Five 0.8 mm cords run from a servo's pulley to the wrist of a prosthetic hand. They must wind on square to the pulley, without touching each other. The datum is the servo's shaft axis at the underside of its mounting tabs, y to the wrist, z up.
- Pulley: cord radius 8.5 mm, grooves at z = 14.5, 16.6, 18.7, 20.8 and 22.9. The cords leave it on the +x side.
- Wrist holes: y = 86, z = 6, at x = -12, -6, 0, 6 and 12, in the same order.
- Load: 160 N on all cords together, or 120 N on one.
- Servo: case ends at y = 30.25; tab 2.5 mm thick, to y = 37, with a rib 1.5 wide and 2 mm high down its middle; two 2.9 mm screws at x = ±5, y = 34.25.
- A hood comes down over the cords, 24 mm wide inside. It rests on this part at z = 26.5 and is held by a 2.2 mm self-tapping screw at x = -5, y = 40.5.
- Ten a year, dry indoors.

Between pulley and wrist the cords drop by up to 17 mm. If they dropped straight from the pulley they would climb out of their grooves, so each first passes an eye at its groove's own height and turns down there.

The eyes stand in an upright plate, 22 mm wide and 5 mm thick, at y = 40.5. They are 4 mm apart sideways and rise with the grooves. Each has a 1.6 mm throat and flares on a radius of 3.5 mm to both faces, because the cords turn by some 20 degrees under load.

Turning down, the cords press the plate with about 45 N. On 6.25 mm of lever to the servo's screws that is 280 N mm; the 4 mm foot, less its holes and the groove for the rib, sees 8 MPa. The cords also pull the plate sideways with about 30 N, some 16 mm above the tab; that is 480 N mm, or at most 48 N on one of the two screws, 10 mm apart.

The hood's screw goes into the top, above the lower eyes, where there is depth for a 6 mm pilot hole.

I sinter it in PA12, standing on its foot, so that the layers run along the foot, which bends. The powder bears the part, so no supports have to be picked out of the eyes.

CAD program (build123d, mm):

```python
"""Fairlead. An upright plate with a flared eye for each cord. The servo's front screws hold its foot."""

from math import cos, radians, sin
from build123d import *

LEAD_IN = 0.4
FINGERS = ("index", "middle", "ring", "little")
CORD_ORDER = ("thumb", *FINGERS)
CHANNEL = 2.3
LIP_R = 2
FLARE = 70
MOUTH_L = 2
EYE_R = 3.5
M3_CLEAR = 3.4
PUSH_FIT = 0.2
CASE_L = 40.5
CASE_TAB_T = 2.5
SERVO_HOLES = (10, 48.5)
SHAFT_OFFSET = 10
SERVO_SCREWS = [(x * SERVO_HOLES[0] / 2, SHAFT_OFFSET + y * SERVO_HOLES[1] / 2) for y in (1, -1) for x in (-1, 1)]
CASE_RIB_W, CASE_RIB_H = 1.5, 2  # on top of each tab
PULLEY_Z = 12.8
SMALL_PILOT = 1.75
GROOVE_FIRST = 1.7
GROOVE_PITCH = 2.1
GROOVE_Z = {digit: GROOVE_FIRST + k * GROOVE_PITCH for k, digit in enumerate(CORD_ORDER)}
FAIRLEAD_Y, FAIRLEAD_PITCH, FAIRLEAD_W, FAIRLEAD_T, FAIRLEAD_TOP, FAIRLEAD_BORE, FAIRLEAD_FLARE = 40.5, 4, 22, 5, 26.5, 1.6, 35
GUIDE_FOOT = 4
HOOD_SCREW = (-5, FAIRLEAD_Y)
HOOD_PILOT_L = 6
ON_BASE = (Align.CENTER, Align.CENTER, Align.MIN)
UNDER_TOP = (Align.CENTER, Align.CENTER, Align.MAX)


def aimed(start, end):
    """A frame at start whose z points to end, with x level and y upward."""
    along = Vector(end) - Vector(start)
    return Plane(start, x_dir=Vector(0, 0, 1).cross(along), z_dir=along).location


FAIRLEAD_EYE = {digit: Vector((k - 2) * FAIRLEAD_PITCH, FAIRLEAD_Y, PULLEY_Z + GROOVE_Z[digit]) for k, digit in enumerate(CORD_ORDER)}  # on the servo


def blind_hole(d, depth):
    """A hole along z, with a lead-in at z = 0."""
    with BuildPart() as hole:
        Cylinder(d / 2, depth, align=ON_BASE)
        Cone(d / 2 + LEAD_IN, d / 2, LEAD_IN, align=ON_BASE)
    return hole.part


def bore(start, end, d=CHANNEL, radius=LIP_R, wrap=FLARE, flared=(True, True)):
    """A cord's bore from throat to throat. A flared end turns out on the given radius into a wide mouth."""
    length, narrow = (end - start).length, d / 2
    wide, flare = narrow + radius * (1 - cos(radians(wrap))), radius * sin(radians(wrap))
    with BuildPart() as room:
        with BuildSketch(Plane.XZ):
            with BuildLine():
                ends = []
                for z, out, flares in zip((0, length), (-1, 1), flared):
                    mouth = z + out * (flare + MOUTH_L)
                    ends.append((0, mouth + out * wide if flares else z))
                    if flares:
                        RadiusArc((narrow, z), (wide, z + out * flare), out * radius)
                        Line((wide, z + out * flare), (wide, mouth))
                        RadiusArc((wide, mouth), ends[-1], -out * wide)
                    else:
                        Line((narrow, z), ends[-1])
                Line((narrow, 0), (narrow, length))
                Line(*ends)
            make_face()
        revolve(axis=Axis.Z)
    return aimed(start, end) * room.part


toe, throat_half = SHAFT_OFFSET + CASE_L / 2 + PUSH_FIT, Vector(0, FAIRLEAD_T / 2 - EYE_R * sin(radians(FAIRLEAD_FLARE)), 0)
back, front, foot = FAIRLEAD_Y - FAIRLEAD_T / 2, FAIRLEAD_Y + FAIRLEAD_T / 2, CASE_TAB_T + GUIDE_FOOT
eyes = [bore(eye - throat_half, eye + throat_half, FAIRLEAD_BORE, EYE_R, FAIRLEAD_FLARE) for eye in FAIRLEAD_EYE.values()]
with BuildPart() as part:
    with BuildSketch(Plane.YZ) as side:
        Polygon((toe, CASE_TAB_T), (front, CASE_TAB_T), (front, FAIRLEAD_TOP), (back, FAIRLEAD_TOP), (back, foot), (toe, foot), align=None)
        fillet(side.vertices().sort_by_distance((back, foot, 0))[0], LEAD_IN)
    extrude(amount=FAIRLEAD_W / 2, both=True)
    chamfer(part.edges().filter_by(Axis.Y).group_by(Axis.Z)[-1], 2 * LEAD_IN)
    add(eyes, mode=Mode.SUBTRACT)
    with Locations((0, 0, CASE_TAB_T)):  # room for the tab's rib
        Box(CASE_RIB_W + 1, 2 * back, CASE_RIB_H + PUSH_FIT, align=ON_BASE, mode=Mode.SUBTRACT)
    with Locations(*[(x, y, foot) for x, y in SERVO_SCREWS if y > 0]):
        Cylinder(M3_CLEAR / 2, GUIDE_FOOT, align=UNDER_TOP, mode=Mode.SUBTRACT)
    with Locations(Pos(*HOOD_SCREW, FAIRLEAD_TOP) * Rot(180, 0, 0)):
        add(blind_hole(SMALL_PILOT, HOOD_PILOT_L), mode=Mode.SUBTRACT)

result = part.part
```
